Rear half of a toy robot's body; the legs hang from it and four AA cells sit in it. Datum, mm: x across from the middle, y up from the floor, z back from the joint with the front half.

- Two 5 mm hip shafts cross at y 136.4, z −11 and 10.5, and carry 12 N. Leg hubs begin at x ±29.4.
- A 4 mm peg enters each side at z 1 and moves ±2.3 in height. A rocker turns about z at (0, 136.4), between the shafts; its bore tapers from 10.6 mm at z 7.8 to 10.3 mm at z −8.3.
- Front half's screw posts: (±24.5, 249.5), (±51.5, 181), (±11, 123), ending at z −17, −6, −9.
- Shoulder journals 14 across at y 226; neck 27 across. The gear on the neck's lower end has a 4.6 mm lug at y 239.4 to 243, 14.3 from the neck's axis and at x −14.3 when the head looks straight ahead. The head turns 45° either way; this half stops the lug at 47° on its side.
- Circuit board at z −2, holes (±13, 174), (±28.5, 206). Neck gearbox: two screws at (−10.7, 215.5), (−23.7, 215.5), z 13.1.
- Slide switch at y 152, screws 15 apart.
- Two 0.9 mm wires to each leg pass the side on the joint, at y 123.4.
- Cells upright behind a screwed door centred at y 199; contacts have 4 mm tails.
- 60,000 a year.

The shafts carry the robot, so they get closed seats and not half bores on the joint. The front one lies 11 mm ahead of the joint. A plate 3.5 mm thick on each side therefore reaches forward past it, with a 5.05 mm seat for each shaft and a window for the peg. These openings run across the pull, and one slide a side forms them. The rest of the ABS shell, 2 mm thick, comes straight out of the tool.

A slotted 10 mm post in the middle passes both shafts, which brace it, and carries the rocker.

Six screw tubes reach forward over the front's posts, so short screws do. Neck and shoulder collars are half bores that the front half closes.

The cell bay is 60.4 x 53.5 mm and 16.7 mm deep, with slots for the contacts' tails and a rib behind each spring tongue. Its door screws go into brass inserts, which outlast moulded threads. Bosses for board, gearbox and switch stand on the inside.

The part in FreeCAD (millimetres):

```python
"""Torso back. x and y are the brief's, but the finished part's z runs forward from the joint: the brief's z with its sign changed."""

import math
import FreeCAD as App
import Part
from FreeCAD import Vector


def tan(angle):
    return math.tan(math.radians(angle))


def polar(radius, angle, centre=(0, 0)):
    return centre[0] + radius * math.cos(math.radians(angle)), centre[1] + radius * math.sin(math.radians(angle))


def rect(x0, x1, y0, y1, radius=0):
    return [(x0, y0, radius), (x1, y0, radius), (x1, y1, radius), (x0, y1, radius)]


def centres(a, b):
    return MODULE * (a + b) / 2


def flipped(corners, x=-1, y=1):
    return [(c[0] * x, c[1] * y, *c[2:]) for c in corners]


def symmetric(corners):
    """An outline from its half at +x."""
    return corners + flipped([c for c in corners if c[0]])[::-1]


THIN = 1.6
DRAFT, SKIN_DRAFT, CORE_DRAFT, PIN_DRAFT = 1.0, 2.0, 0.7, 0.55
PILOT_D, CLEAR_D, BOSS_D = 2.05, 2.9, 5.4                # for 2.6 mm tapping screws
WELL_D, WELL_BOSS_D, WELL_FLOOR, NEST = 5.6, 8.2, 1.8, 1.0
RUN = 0.2
MODULE = 0.5
GEAR_SHIFT = 0.35
WORM_WHEEL_T, SMALL_T, OUTPUT_T, NECK_T = 38, 14, 36, 70
ANKLE_Z = 53
HIP_Y, LINK_Y = -11, 10.5                                # the leg pivots in front of the body's weight and its link behind, so that the weight seats both
LEG_L = 85
STRIDE = 11
HIP_Z = ANKLE_Z + LEG_L * math.cos(math.radians(STRIDE))
HIP_SHAFT_D = 5
LINK_SHAFT_D = 5
PEG_OFFSET = 12
PEG_D = 4
LEG_WIRE = (0, -13)
POST_D = 10
POST_SLOT = 5.1
ROCKER_BACK = LINK_Y - LINK_SHAFT_D / 2 - RUN                                    # it lies between the two shafts
HIP_PLATE_X, HIP_PLATE_HALF, HIP_PLATE_REACH = (25.6, 29.1), 9, 17               # the back's side walls reach forward and hold both shafts
HIP_OPENING_X, SHAFT_SEAT_PLAY, PELVIS_WIRE_D = (23, 32), 0.05, 5
SHOULDER_Z = 226
JOURNAL_D = 14
HUB_STEPS = (56.2, 58.2, 67.3, 68.5, 79.2, 86.4)         # from the middle plane: crank, groove, collar, groove, flutes
CHEST = [(163, 41, 9, 25), (170, 52, 12.5, 31), (178, 59.5, 20, 35), (186, 62, 32, 37), (196, 63.5, 39.5, 39), (212, 66.3, 45, 40), (232, 67, 47, 40), (244, 65, 43, 37), (253, 57, 34, 30), (258.5, 39, 23, 21)]
BELLY = [(112, 11, 15, 14), (116, 18, 23, 21), (125, 27, 30, 28), (134, 29.3, 35, 32), (156, 29.4, 45, 35), (168, 32.5, 48.5, 35), (185, 34.5, 50.5, 29), (205, 34.5, 51, 27), (227, 27, 42, 24)]
CHEST_FORM, BELLY_FORM = dict(full=(0.92, 0.92)), dict(full=(0.88, 0.88))
KEEL, KEEL_REACH = rect(-3, 3, 110.2, 113.5, 1.2), 12
TORSO_SCREWS = [(side * x, y, joint) for x, y, joint in ((24.5, 249.5, 17), (51.5, 181, 6), (11, 123, 9)) for side in (1, -1)]
SPIGOT_D, SPIGOT_TAPER, COLLAR_Z, COLLAR_WEB = 27, 0.3, 250.2, 15.4
PACK, PACK_H, BAY_Z = rect(-37.5, 37.5, 158.4, 239.6, 7), 42.6, 199                  # battery pack
SWITCH_Z, SWITCH_H, SWITCH_PITCH, SWITCH_TRAVEL = 152, 25.5, 15, 3
MAIN_BOARD_H = -3.6
MAIN_SCREWS = [(side * x, y) for x, y in ((13, 174), (28.5, 206)) for side in (-1, 1)]
CELL_D = 14.3
CELL_PITCH = 15
BAY_L = 53.5
DOOR_T, BAY_DEPTH, DOOR_SCREW_Y, DOOR_WELL = 1.7, 16.7, 33.4, 2.3
CAPTIVE_L = 10
CAPTIVE_THREAD = 3.5
DOOR_CLIP = (1.9, 4.5, 0.5, 1.6)                                                 # DIN 6799 1.9
INSERT_D, INSERT_L, INSERT_Z, INSERT_BOSS_D = 3.5, 4, CAPTIVE_THREAD - CAPTIVE_L - DOOR_WELL, 7.2
CELL_DEPTH = BAY_DEPTH - CELL_D / 2 - 0.1
TONGUE_STOP_W, TONGUE_STOP_H, TONGUE_STOP_TOP = 3, 1.1, -1.2                     # a rib behind each tongue ends its travel at 1.4 mm, 1300 MPa
TAIL_W = 4
TAIL_X = {1: 3.9, 2: 0}                                                          # beside the rib, by the cells that a contact spans
WORM_PITCH_D = 5
WHEEL_AT = (0, (WORM_PITCH_D + MODULE * (WORM_WHEEL_T - 2 * GEAR_SHIFT)) / 2 + 0.1)
OUTPUT_AT = (0, WHEEL_AT[1] + centres(SMALL_T, OUTPUT_T))
LUG_X = -32
LUG_PITCH = 13
LUG_Z = -13.5
PINION_AT = polar(centres(SMALL_T, NECK_T), -70)
NECK_BOX_Z = 229
NECK_RANGE = 45
NECK_LUG_R = 14.3
NECK_LUG_D = 4.6
NECK_GEAR_Z = NECK_BOX_Z + 14
SIDES = (-1, 1)                                          # left and right, as seen from the front


def shifted(corners, by):
    """Corners (x, y, radius) of the line that runs parallel, to the left."""
    spots, out = [Vector(c[0], c[1], 0) for c in corners], []
    for i, (spot, corner) in enumerate(zip(spots, corners)):
        a = (spot - spots[i - 1]).normalize()
        b = (spots[(i + 1) % len(spots)] - spot).normalize()
        moved = spot + Vector(-a.y - b.y, a.x + b.x, 0) * (by / (1 + a.dot(b)))
        radius = corner[2] if len(corner) > 2 else 0
        out.append((moved.x, moved.y, radius and max(radius - by * math.copysign(1, a.cross(b).z), 0.2)))
    return out


def sketch(shape, inset=0.0, z=0.0):
    """A closed wire at height z: a circle (x, y, diameter), or a list of corners (x, y, radius)."""
    if isinstance(shape, tuple):
        return Part.Wire([Part.Circle(Vector(shape[0], shape[1], z), Vector(0, 0, 1), shape[2] / 2 - inset).toShape()])
    area = sum(a[0] * b[1] - a[1] * b[0] for a, b in zip(shape, shape[1:] + shape[:1]))
    corners = shifted(shape if area > 0 else shape[::-1], inset)
    spots, turns, edges = [Vector(x, y, z) for x, y, _ in corners], [], []
    for i, spot in enumerate(spots):
        a, b = (spots[i - 1] - spot).normalize(), (spots[(i + 1) % len(spots)] - spot).normalize()
        half, radius = a.getAngle(b) / 2, corners[i][2]
        if radius:
            back = radius / math.tan(half)
            middle = (a + b).normalize() * (radius * (1 / math.sin(half) - 1))
            turns.append((spot + a * back, spot + middle, spot + b * back))
        else:
            turns.append((spot,))
    for turn, after in zip(turns, turns[1:] + turns[:1]):
        if len(turn) > 1:
            edges.append(Part.Arc(*turn).toShape())
        if (after[0] - turn[-1]).Length > 1e-6:
            edges.append(Part.LineSegment(turn[-1], after[0]).toShape())
    return Part.Wire(edges)


def centred(x, y, width, height, radius=0):
    return rect(x - width / 2, x + width / 2, y - height / 2, y + height / 2, radius)


def drafted(shape, z0, z1, draft=DRAFT, inset=0.0):
    """Two sections to loft: true size at z0, narrowing toward z1 (widening if the draft is negative)."""
    return [sketch(shape, inset, z0), sketch(shape, inset + abs(z1 - z0) * tan(draft), z1)]


def pad(shape, z0, z1, draft=DRAFT, inset=0.0, edge=0.0):
    """A drafted extrusion, its edge at z1 rounded."""
    solid = Part.makeLoft(drafted(shape, z0, z1, draft, inset), True, True)
    return solid.makeFillet(edge, [e for e in solid.Edges if abs(e.CenterOfMass.z - z1) < 1e-3]) if edge else solid


def rib(shape, tip, root, draft=CORE_DRAFT):
    """A rib or post that has its true size at the tip and thickens toward its root."""
    return pad(shape, tip, root, -draft)


def hole(x, y, d, z0, z1):
    return Part.makeCylinder(d / 2, abs(z1 - z0), Vector(x, y, min(z0, z1)))


def rod(start, way, d, length):
    return Part.makeCylinder(d / 2, length, Vector(*start), Vector(*way))


def boss(x, y, tip, root, d=BOSS_D, bore=PILOT_D, depth=None):
    """A screw or pin boss, cored down to its root or to that depth."""
    return rib((x, y, d), tip, root).cut(pad((x, y, bore), tip, tip + depth if depth else root, PIN_DRAFT))


def well_bore(x, y, joint, root):
    seat = joint + WELL_FLOOR
    return [pad((x, y, WELL_D), seat, root + 1, -CORE_DRAFT), hole(x, y, CLEAR_D, joint - 0.5, seat + 0.5), hole(x, y, BOSS_D + RUN, joint - NEST - 1, joint)]


def curve(rows):
    """The sizes at any station, on curves that pass through the rows and never overshoot them."""
    stations = [r[0] for r in rows]
    rates = [[(v - u) / (b[0] - a[0]) for u, v in zip(a[1:], b[1:])] for a, b in zip(rows, rows[1:])]
    slopes = [rates[0], *([2 * p * q / (p + q) if p * q > 0 else 0 for p, q in zip(a, b)] for a, b in zip(rates, rates[1:])), rates[-1]]

    def sizes(s):
        s = min(max(s, stations[0]), stations[-1])
        k = min(sum(station <= s for station in stations), len(rows) - 1) - 1
        h = stations[k + 1] - stations[k]
        t = (s - stations[k]) / h
        return [(1 + 2 * t) * (1 - t) ** 2 * a + t * (1 - t) ** 2 * h * p + t * t * (3 - 2 * t) * b + t * t * (t - 1) * h * q for a, b, p, q in zip(rows[k][1:], rows[k + 1][1:], slopes[k], slopes[k + 1])]
    return sizes


def hull(rows, inset=0.0, full=(0.9, 0.9), crown=0.5, count=15):
    """Sections to loft for half a shell above z = 0, from rows (station, from, to, height), moved in by inset.
    full: 0.55 is an ellipse and 1 nearly square, on each side of the crown, the highest line."""
    sizes, first, last = curve(rows), rows[0][0] + inset, rows[-1][0] - inset
    ball = [(abs(inset) * math.sin(a), inset * math.cos(a)) for a in (math.radians(10 * k) for k in range(-8, 9))]
    near, far = (max, min) if inset > 0 else (min, max)
    fine = []
    for k in range(121):
        s = first + (last - first) * k / 120
        around = [(sizes(s + along_by), by) for along_by, by in ball]
        fine.append((s, near(r[0] + by for r, by in around), far(r[1] - by for r, by in around), far(r[2] - by for r, by in around)))
    run = [0]
    for a, b in zip(fine, fine[1:]):
        run.append(run[-1] + math.hypot(b[0] - a[0], max(abs(v - u) for u, v in zip(a[1:], b[1:]))))
    even, under, sections = curve([(r, *f) for r, f in zip(run, fine)]), 1 + inset / 4, []
    for k in range(count):
        s, low, high, height = even(run[-1] * k / (count - 1))
        tilt, top = tan(SKIN_DRAFT) * (1 - 2 * k / (count - 1)), low + (high - low) * crown

        def place(across, z):
            return Vector(across, s + z * tilt, z)

        edges = [Part.LineSegment(place(high, -under), place(low, -under)).toShape()]
        for rim, share, way in ((low, full[0], 1), (high, full[1], -1)):
            rise = share * (height + under)
            lean = min(rise * tan(SKIN_DRAFT), 0.9 * (1 - share) * abs(top - rim) + 0.4)
            poles = [place(rim, -under), place(rim + way * lean, rise - under), place(top + (rim + way * lean - top) * share, height), place(top, height)]
            bezier = Part.BezierCurve()
            bezier.setPoles(poles[::way])
            edges.append(bezier.toShape())
        sections.append(Part.Wire(edges))
    return sections


def lofted(sections):
    return Part.makeLoft(sections, True, False, False, 8)


def hollow(rooms, features):
    """The room inside a shell, less the ribs and bosses that stand in it."""
    return rooms[0].fuse(rooms[1:]).cut(features)


def under_parting():
    return Part.makeBox(600, 700, 20, Vector(-300, -300, -20))


def half_round(x0, x1, y, d):
    """A bore along x on the parting."""
    return rod((x0, y, 0), (1, 0, 0), d, x1 - x0)


def torso_rows(rows, column):
    return [(row[0], -row[1], row[1], row[column]) for row in rows]


def both(shapes):
    return [s for shape in shapes for s in (shape, flipped(shape))]


def torso_half(column, collar, outside, rooms, inside):
    """Chest and belly as one shell, with the collars for neck and shoulders and the notches for the legs' wires."""
    chest, belly = torso_rows(CHEST, column), torso_rows(BELLY, column)
    rib_x = HUB_STEPS[1] + 0.25
    webs = [rect(rib_x + 0.5, 70, SHOULDER_Z + y, SHOULDER_Z + y + 1.2) for y in (-11, 9.8)] + [rect(COLLAR_WEB, COLLAR_WEB + 1.2, COLLAR_Z + 0.5, 260)]
    inside = inside + [rib(shape, 0, 50, PIN_DRAFT) for shape in both([rect(rib_x, rib_x + 1.2, SHOULDER_Z - 12, SHOULDER_Z + 12), *webs]) + [rect(-collar, collar, COLLAR_Z, COLLAR_Z + 1.2)]]
    hips = [half_round(x, x + 15, HIP_Z + LEG_WIRE[1], PELVIS_WIRE_D) for x in (20, -35)]
    collars = [half_round(x, x + 18, SHOULDER_Z, JOURNAL_D + 0.3) for x in (54, -72)]
    collars += [rod((0, y, 0), (0, 1, 0), SPIGOT_D + RUN - less, 6) for y, less in ((COLLAR_Z - 3, SPIGOT_TAPER / 2), (COLLAR_Z + 3.5, 0))]
    half = lofted(hull(chest, **CHEST_FORM))
    half = half.fuse(lofted(hull(belly, 0.02, **BELLY_FORM)))
    half = half.fuse([*outside, pad(KEEL, -0.4, KEEL_REACH, SKIN_DRAFT, edge=0.7)])
    half = half.cut(under_parting())
    half = half.cut(hollow([lofted(hull(chest, 2, **CHEST_FORM)), lofted(hull(belly, 2.1, **BELLY_FORM))] + rooms, inside))
    return half.cut(hips + collars)


def neck_stop():
    """An angled rib that hangs from the collar; the neck gear's lug meets its edge."""
    (x, y), low, web = polar(NECK_LUG_R, 180 - NECK_RANGE - 2), NECK_GEAR_Z - 3, -COLLAR_WEB - 0.1
    return rib([(web - 1.2, low), (x + 3, low), (x + 3, low + 1.6), (web, low + 1.6), (web, COLLAR_Z + 0.3), (web - 1.2, COLLAR_Z + 0.3)], y + NECK_LUG_D / 2, 50, PIN_DRAFT)


def from_side(shape):
    """Stands a shape drawn in (y, z) upright, its height along x."""
    return shape.transformed(App.Placement(Vector(0, 0, 0), App.Rotation(Vector(1, 1, 1), 120)).toMatrix())


def hip_plate_outline(way, play=0.0):
    """Seen from the side; way is +1 in the front's frame and -1 in the back's."""
    half = [(HIP_PLATE_HALF + 0.15, -way), (HIP_PLATE_HALF - 2.5, way * HIP_PLATE_REACH, 4)]
    return from_side(pad([(HIP_Z + y, *rest) for y, *rest in symmetric(half)], -35, 35, 0, -play))


def hip_plate_section(side):
    inner, outer = HIP_PLATE_X
    return flipped([(inner, HIP_Z - HIP_PLATE_HALF - 0.3), (outer - 1.5, HIP_Z - HIP_PLATE_HALF - 0.3), (outer, HIP_Z - 3), (outer, HIP_Z + HIP_PLATE_HALF + 0.3), (inner, HIP_Z + HIP_PLATE_HALF + 0.3)], side)


def cell_places(cells):
    return [(k - (cells - 1) / 2) * CELL_PITCH for k in range(cells)]


def bay_contacts(cells):
    """(x, end, cells that it spans): the cells lie in series, with both single contacts at the lower end."""
    xs = cell_places(cells)
    return [(xs[0], -1, 1), (xs[-1], -1, 1)] + [((xs[k] + xs[k + 1]) / 2, 1 - 2 * (k % 2), 2) for k in range(cells - 1)]


def door_outline(cells):
    return centred(0, 0, cells * CELL_PITCH + 6, 2 * DOOR_SCREW_Y + 9, 4)


def bay_outline(cells):
    return centred(0, 0, cells * CELL_PITCH + 0.4, BAY_L)


def bay_body(cells):
    """What a bay fills of the room behind its door."""
    seat = -DOOR_WELL - DOOR_T
    bosses = [rib((0, side * DOOR_SCREW_Y, d), tip, 0) for side in SIDES for d, tip in ((INSERT_BOSS_D, INSERT_Z - INSERT_L - 2), (WELL_BOSS_D + 3, seat - THIN))]
    return [pad(bay_outline(cells), -BAY_DEPTH - THIN, 1, -CORE_DRAFT, -THIN), pad(door_outline(cells), -DOOR_T - THIN, 1, -CORE_DRAFT, -0.6)] + bosses


def bay_cuts(cells):
    ribs = [rib(centred(x, 0, 1, 36), 3 - BAY_DEPTH, -BAY_DEPTH - 1) for x in cell_places(cells - 1)]
    ribs += [rib(centred(x, end * BAY_L / 2, TONGUE_STOP_W, 2 * TONGUE_STOP_H), TONGUE_STOP_TOP - CELL_DEPTH, -BAY_DEPTH - 1, PIN_DRAFT) for x in cell_places(cells) for end in SIDES]
    room = pad(bay_outline(cells), -BAY_DEPTH, 2, -PIN_DRAFT).cut(ribs)
    slots = [pad(centred(x - end * TAIL_X[span], end * (BAY_L / 2 - 0.5), TAIL_W, 1), -BAY_DEPTH - 3, 1 - BAY_DEPTH, 0) for x, end, span in bay_contacts(cells)]
    seat, ys = -DOOR_WELL - DOOR_T, (DOOR_SCREW_Y, -DOOR_SCREW_Y)
    wells = [cut for y in ys for cut in (rib((0, y, WELL_BOSS_D + RUN), seat, 0), rib((0, y, DOOR_CLIP[1] + 0.5), INSERT_Z, seat), hole(0, y, INSERT_D, INSERT_Z, INSERT_Z - INSERT_L - 0.6))]
    return [room.fuse(slots), pad(door_outline(cells), -DOOR_T, 2, -DRAFT, -0.2)] + wells


def rocker_post():
    """Slotted for both shafts, on which its two halves rest; the upright gusset is the rocker's shoulder."""
    tip, floor = HIP_Y - 2, LINK_Y + LINK_SHAFT_D / 2 + RUN
    post = rib((0, HIP_Z, POST_D), tip, 40, PIN_DRAFT).fuse([rib(centred(0, HIP_Z, 1.2, 16), ROCKER_BACK + 0.05, 40), rib(centred(0, HIP_Z, 22, 1.2), floor, 40)])
    return post.cut([pad(centred(0, HIP_Z, 14, POST_SLOT), floor, tip - 1, -PIN_DRAFT), pad((0, HIP_Z, POST_SLOT - 0.2), floor, 40, PIN_DRAFT)])


def torso_back_shell():
    """Built outside up, then mirrored behind the parting."""
    bay, bay_floor = Vector(0, BAY_Z, PACK_H), PACK_H - BAY_DEPTH - 0.8
    lugs = [worm_place().multVec(Vector(LUG_X, y, LUG_Z)) for y in (LUG_PITCH / 2, -LUG_PITCH / 2)]
    inside = [rib((x, y, WELL_BOSS_D + 0.6), 0, 50) for x, y, _ in TORSO_SCREWS] + [solid.translated(bay) for solid in bay_body(4)] + [neck_stop(), rocker_post()]
    inside += [boss(p.x, p.z, p.y + THIN / 2, bay_floor) for p in lugs] + [rib(hip_plate_section(side), 0, 30, PIN_DRAFT) for side in SIDES]
    inside += [boss(side * SWITCH_PITCH / 2, SWITCH_Z, SWITCH_H, 40, 4.4, 1.7) for side in (1, -1)]
    shell = torso_half(3, 21, [pad(PACK, -0.5, PACK_H, edge=1.5)], [pad(PACK, -0.8, PACK_H - 2, inset=2)], inside)
    shell = shell.fuse(rocker_post().common(under_parting()).Solids + [pad(hip_plate_section(side), 0, -HIP_PLATE_REACH - 1, CORE_DRAFT).common(hip_plate_outline(-1)) for side in SIDES])
    shell = shell.fuse([boss(x, y, MAIN_BOARD_H + THIN, bay_floor, depth=20) for x, y in MAIN_SCREWS])
    shell = shell.fuse([pad((x, y, WELL_BOSS_D + 0.4), 0.5, -joint - NEST, PIN_DRAFT) for x, y, joint in TORSO_SCREWS])
    shell = shell.cut([cut for x, y, joint in TORSO_SCREWS for cut in well_bore(x, y, -joint, 50)])
    shell = shell.cut([cut.translated(bay) for cut in bay_cuts(4)])
    shell = shell.cut(pad(centred(0, SWITCH_Z, 4 + SWITCH_TRAVEL, 4), 28, 45, 0))
    return shell.mirror(Vector(0, 0, 0), Vector(0, 0, 1))


def shaft_seat(side, z):
    """A bore along x that widens to a lead-in at its mouth."""
    (start, end), way = HIP_OPENING_X, Vector(side, 0, 0)
    mouth, r = HIP_PLATE_X[1] - 0.9, (HIP_SHAFT_D + SHAFT_SEAT_PLAY) / 2
    return [
        Part.makeCylinder(r, mouth - start, Vector(side * start, HIP_Z, z), way),
        Part.makeCone(r, r + 1, 1, Vector(side * mouth, HIP_Z, z), way),
        Part.makeCylinder(r + 1, end - mouth - 1, Vector(side * (mouth + 1), HIP_Z, z), way),
    ]


def hip_openings(side):
    """Through a side of the pelvis: the window for the leg's peg, and a seat with a lead-in for each shaft."""
    rise, z, (start, end) = PEG_OFFSET * math.sin(math.radians(STRIDE)) + PEG_D / 2 + 0.6, -HIP_Y - PEG_OFFSET, HIP_OPENING_X
    window = pad(centred(HIP_Z, z + 0.1, 2 * rise, PEG_D + 1.4, 2.2), side * start, side * end, -PIN_DRAFT)
    return [from_side(window)] + shaft_seat(side, -HIP_Y) + shaft_seat(side, -LINK_Y)


def worm_place():
    """In the torso, its pinion in front of the neck gear."""
    turned = App.Placement(Vector(*PINION_AT, NECK_BOX_Z), App.Rotation(Vector(0, 0, 1), -90))
    return turned * App.Placement(Vector(0, -OUTPUT_AT[1], 0), App.Rotation())


back = torso_back_shell()
back = back.cut([opening for side in SIDES for opening in hip_openings(side)])

result = back.removeSplitter()
Part.show(result)
```
